First gear of a toy car's drive, on the shaft of a small brushed motor.

Datum: the motor's mounting face, distances along the shaft in mm.

- Shaft: 2.0 across, ends at 9.5. From 3 on it has a fine straight knurl, 2.04 over the crests.
- A rib that holds the motor ends at 1.6.
- Mating gear: PA6, 41 teeth, module 0.5, 20°, profile shift −0.35, from 3.5 to 6.5, centre distance 12.55.
- Reduction wanted: about 4.5 to 1.
- Another gear's teeth overlap this one's circle from 7.9 outward. The parts can float 0.6 towards each other and must not touch.
- Up to 12,300 rpm and 3.6 mN m, with sudden reversals. It must not slip or split on the shaft.
- Greased; quiet running is welcome. 300,000 a year.

Nine teeth against 41 give 4.56 to 1. So small a gear is weak between bore and tooth root, and that decides the shape. A profile shift of +0.35 matches the mate's −0.35. It moves the root out to a radius of 1.8 mm, leaving 0.81 mm of wall over the bore, where an unshifted gear would leave 0.64 mm.

Acetal runs quietly against PA6 and takes the press fit. The bore of 1.98 mm goes over a 2.04 mm knurl, whose crests bite in by 0.03 mm and carry the reversals. I mould it with a ring gate round the bore, so no weld line crosses the stretched wall. A 0.3 mm chamfer at one end leads the shaft in.

It is 4.4 mm long and sits from 2.2 to 6.6. That covers the mating gear's full width and stays 1.3 mm from the other gear, twice the float.

The part in build123d (millimetres):

```python
"""Pinion. z = 0 is its end toward the motor, 2.2 from the motor's mounting face; z points outward along the shaft."""

from math import acos, cos, degrees, pi, radians, tan
from build123d import *

SIDES = (-1, 1)  # right, left
MODULE, PRESSURE_ANGLE, SHIFT, BACKLASH = 0.5, 20, 0.35, 0.1
PINION_ADDENDUM, WHEEL_ADDENDUM, DEDENDUM = 0.95, 1.05, 1.25  # modules
PINION_TEETH = 9
PINION_Y, PINION_BORE = (20.1, 24.5), 1.98  # ends, from the car's middle, where the motor's mounting face is at 17.9; the teeth stay clear of the other gear's however both float


def pin(x, y, d, z0, z1):
    return Solid.make_cylinder(d / 2, abs(z1 - z0), Plane((x, y, min(z0, z1))))


def gear_outline(teeth, shift):
    """Involute teeth, one of them on +x; each flank is an arc through three of its points."""
    angle = radians(PRESSURE_ANGLE)
    pitch = MODULE * teeth / 2
    base, root, tip = pitch * cos(angle), pitch + MODULE * (shift - DEDENDUM), pitch + MODULE * (shift + (PINION_ADDENDUM if shift > 0 else WHEEL_ADDENDUM))
    thickness = MODULE * (pi / 2 + 2 * shift * tan(angle)) - BACKLASH / 2

    def flank(radius, hand):
        pressure = acos(base / max(radius, base))
        half = thickness / (2 * pitch) + (tan(angle) - angle) - (tan(pressure) - pressure)
        return Vector(radius, 0).rotate(Axis.Z, hand * degrees(half))

    start = max(root, base)
    radii = (start, start + (tip - start) * 0.4, tip)
    edges = [Edge.make_three_point_arc(*(flank(r, hand) for r in radii)) for hand in SIDES]
    edges += [Edge.make_line(flank(tip, -1), flank(tip, 1)), Edge.make_line(flank(root, 1), flank(root, -1).rotate(Axis.Z, 360 / teeth))]
    if root < base:
        edges += [Edge.make_line(flank(root, hand), flank(base, hand)) for hand in SIDES]
    return Face(Wire([edge.rotate(Axis.Z, k * 360 / teeth) for k in range(teeth) for edge in edges]))


def gear(teeth, shift, w0, w1):
    return Solid.extrude(Pos(0, 0, w0) * gear_outline(teeth, shift), (0, 0, w1 - w0))


length = PINION_Y[1] - PINION_Y[0]
with BuildPart() as pinion:
    add(gear(PINION_TEETH, SHIFT, 0, length))
    add(pin(0, 0, PINION_BORE, -1, length + 1), mode=Mode.SUBTRACT)
    chamfer(pinion.edges().group_by(Axis.Z)[0].filter_by(lambda e: e.is_closed), 0.3)

result = pinion.part
```
